Fixed tube up the middle of a robot's first axis. It keeps the reducer's grease away from the cables inside. Heights are from the underside of the base's deck.

- Deck: 15 mm thick, bore Ø58.04. In its underside are four M4 threads on Ø75, at 45° to the front, and an O-ring groove that reaches out to Ø68.
- The tube goes in from below. Screw heads round it leave Ø106 free under the deck.
- A hollow gear of 61 mm bore turns round it at up to 850 rpm, from 77 to 175 mm.
- A 58 x 72 x 8 lip seal in the turning turret runs on it, with its lip at 180 mm.
- A plastic liner is pressed in from above: Ø50.6, with a 12 mm band of Ø50.88 under a Ø54 collar 1.5 mm thick.
- A turning grommet begins at 192 mm.
- 400 a year.

The lip seal fixes the outside at Ø58, and the liner's band the bore at 50.8 mm. That leaves a 3.6 mm wall, and 1.5 mm all round to the turning gear. I turn the tube from C45 hollow bar, grind the seal's track and blacken the rest.

It stands 189 mm above the deck's underside. With the liner's collar on top, nearly 2 mm remain to the grommet. The last 5.5 mm taper by 2 mm in radius, a cone of 20°, because the tube is pushed up through the seal and a square edge would cut the lip. The lip runs 3 mm below that cone.

The flange is Ø82 and 6 mm thick. It covers the O-ring groove and takes four 4.5 mm holes on Ø75. Only 1.25 mm of metal stays outside each hole, enough for screws that just squeeze an O-ring. Both ends of the bore have a 1 mm chamfer, the upper one to lead the liner in.

The model, in CadQuery:

```python
"""Cable tube."""

import cadquery as cq

CLEAR = {3: 3.4, 4: 4.5, 5: 5.5, 6: 6.6, 8: 9, 10: 11, 12: 13.5}
SEAL_LEAD = (2, 5.5)
DECK_UNDER = 103
TUBE_D, TUBE_BORE, TUBE_FLANGE, TUBE_TOP, TUBE_SCREWS = 58, 50.8, (82, 6), 292, (75, 4, 45)

flange_d, flange_t = TUBE_FLANGE
top = TUBE_TOP - DECK_UNDER
screws_d, count, start = TUBE_SCREWS

tube = (
    cq.Workplane("XZ")
    .polyline([
        (TUBE_BORE / 2, -flange_t),
        (flange_d / 2, -flange_t),
        (flange_d / 2, 0),
        (TUBE_D / 2, 0),
        (TUBE_D / 2, top - SEAL_LEAD[1]),
        (TUBE_D / 2 - SEAL_LEAD[0], top),
        (TUBE_BORE / 2, top),
    ])
    .close()
    .revolve(360, (0, 0), (0, 1))
    .edges("%CIRCLE")
    .edges(cq.selectors.RadiusNthSelector(0))
    .chamfer(1)
    .faces("<Z")
    .workplane(origin=(0, 0, 0))
    .polarArray(screws_d / 2, start, 360, count)
    .hole(CLEAR[4], flange_t)
)

result = tube
```
